An air piston pushes this cam down; the cam pushes eight 19 mm balls outward under a 40° ring, which pulls a 200 kg tool tight.

Datum: the end face of the 25 mm piston rod, lock open. Ball centres lie 20 mm below it, in a cage with a 54.6 mm bore. Open, they must rest no further out than radius 31.5. After 15 mm of travel they touch the ring at radius 36.0, and about 0.5 mm more ball travel is wanted for wear. They must never pass 36.8. Full travel is 20.5 mm. An M10x30 countersunk screw holds the cam to the rod from below. A closed floor lies 4 mm above the rod's end.

The piston gives 3.3 kN normally and 4.3 kN at most. Keep ball contact near 4.2 GPa at 3.3 kN, with greased friction of 0.07. If the air fails, the tool's weight must not open the lock. Damp storage; stainless is limited to 55 HRC. 600 a year.

The track does three jobs in turn. A 30° lead-in moves the balls out quickly. A 9° taper then wedges them: each takes 3.3 / 8 / tan 13° = 1.8 kN, about 4.2 GPa. At 5° the force would be nearly half as much again.

Since 9° is steeper than the 4° friction angle, the cam can creep back without air. A 5° reverse taper ahead of the locking taper catches it: the balls settle in the waist and would have to move out 0.12 mm to pass the crest. The crest has a 4 mm radius, because the balls cross it under load.

The 54.4 mm guide holds the balls at 36.7 at most. The socket has 0.3 mm of play on the rod, and the countersunk screw does the centring. Two 4 mm holes let the space above breathe.

It is turned from 100Cr6, hardened, and chromed against rust. One formed wheel grinds track and guide together.

The model, in build123d:

```python
"""Cam. From its tip: lead-in, fail-safe reverse taper, locking taper, guide.

The model stands on its tip: z = 0 lies 17 mm below the rod's end, and z points up toward the piston.
BALL_Z and CAM_TIP are heights with the lock open, from a plane 5 mm below the rod's end.
"""

from math import cos, radians, sin, tan
from build123d import *

M3 = (3, 0.5)
M6 = (6, 1)
M10 = (10, 1.5)
M8_FINE = (8, 1)
CLEAR = {M3: 3.4, M6: 6.6, M8_FINE: 8.2, M10: 11}
SUNK_HEAD = {M6: 13.44, M10: 22.4}
BREAK = 0.5
SINK = 0.2  # steel inserts and screw heads stay this far under a face
ROD_D = 25
STROKE = 15  # until the balls touch the race
BALL_D, BALL_Z, BALL_OUT = 19, -15, 36  # centres as they touch the race
CAGE_BORE = 54.6
CAM_H = 20
CAM_PLAY = 0.2
CAM_TIP = -12
CAM_SOCKET = 3
CAM_FLOAT = 0.3  # play on the rod; the countersunk screw centres it
VENT_R, VENT_D, VENT_AT = 17.5, 4, (90, 270)  # the room over the cam breathes through these
NOSE_R, LEAD_ANGLE, LOCK_ANGLE = 1, 30, 9  # the unlocked balls rest on the lead-in, which keeps them in the cage
CREST_D, CREST_Z, REVERSE_ANGLE = 53, 7.7, 5  # fail-safe: with no air, the load draws the cam toward the lock
CREST_BLEND = 4
BALL_R = BALL_D / 2


def slope(angle):
    return tan(radians(angle))


def polar(r, angle):
    return r * cos(radians(angle)), r * sin(radians(angle))


def down(r, angles, z):
    """Places on a circle, for what goes in from above."""
    return [Pos(*polar(r, a), z) for a in angles]


def section(points, rounded=()):
    """Half a section to revolve about z, from (r, z) points; rounded lists (point, radius)."""
    with BuildSketch() as half:
        with BuildLine():
            Polyline(*points, close=True)
        make_face()
        for point, radius in rounded:
            fillet(half.vertices().sort_by_distance(point)[0], radius)
    return Plane.XZ * half.sketch


class Drill(BasePartObject):
    """A hole along -z in steps of (diameter, depth), with a 90 degree mouth and the drill's point."""

    def __init__(self, *steps, mouth=None, point=140):
        first, (last, deep) = steps[0][0], steps[-1]
        mouth = mouth or first + 2 * BREAK
        points, top = [(0, 0), (mouth / 2, 0)], (mouth - first) / 2
        for d, depth in steps:
            points += [(d / 2, -top), (d / 2, -depth)]
            top = depth
        points.append((0, -deep - last / 2 / slope(point / 2)))
        with BuildPart() as cutter:
            revolve(section(list(dict.fromkeys(points))), Axis.Z)
        super().__init__(cutter.part, mode=Mode.SUBTRACT)


CAM_R, CREST_R = (CAGE_BORE - CAM_PLAY) / 2, CREST_D / 2
TOUCH_R = BALL_OUT - BALL_R * cos(radians(LOCK_ANGLE))
TOUCH_Z = BALL_Z - CAM_TIP + STROKE + BALL_R * sin(radians(LOCK_ANGLE))


def on_taper(r):
    return r, TOUCH_Z + (r - TOUCH_R) / slope(LOCK_ANGLE)


WAIST_R = CREST_R - (on_taper(CREST_R)[1] - CREST_Z) / (1 / slope(REVERSE_ANGLE) + 1 / slope(LOCK_ANGLE))
CAM_TRACK = [(CREST_R - CREST_Z * slope(LEAD_ANGLE), 0), (CREST_R, CREST_Z), on_taper(WAIST_R),
             on_taper(CAM_R), (CAM_R, CAM_H - BREAK)]
CAM_SOCKET_R, CAM_SINK_R = (ROD_D + CAM_FLOAT) / 2, SUNK_HEAD[M10] / 2 + SINK
CAM_INSIDE = [(CAM_SOCKET_R + BREAK, CAM_H), (CAM_SOCKET_R, CAM_H - BREAK), (CAM_SOCKET_R, CAM_H - CAM_SOCKET),
              (CLEAR[M10] / 2, CAM_H - CAM_SOCKET), (CLEAR[M10] / 2, CAM_SINK_R - CLEAR[M10] / 2), (CAM_SINK_R, 0)]

with BuildPart() as cam:
    revolve(section([*CAM_TRACK, (CAM_R - BREAK, CAM_H), *CAM_INSIDE],
                    rounded=[(CAM_TRACK[0], NOSE_R), (CAM_TRACK[1], CREST_BLEND), (CAM_INSIDE[2], BREAK)]), Axis.Z)
    with Locations(*down(VENT_R, VENT_AT, CAM_H)):
        Drill((VENT_D, CAM_H))

result = cam.part
```
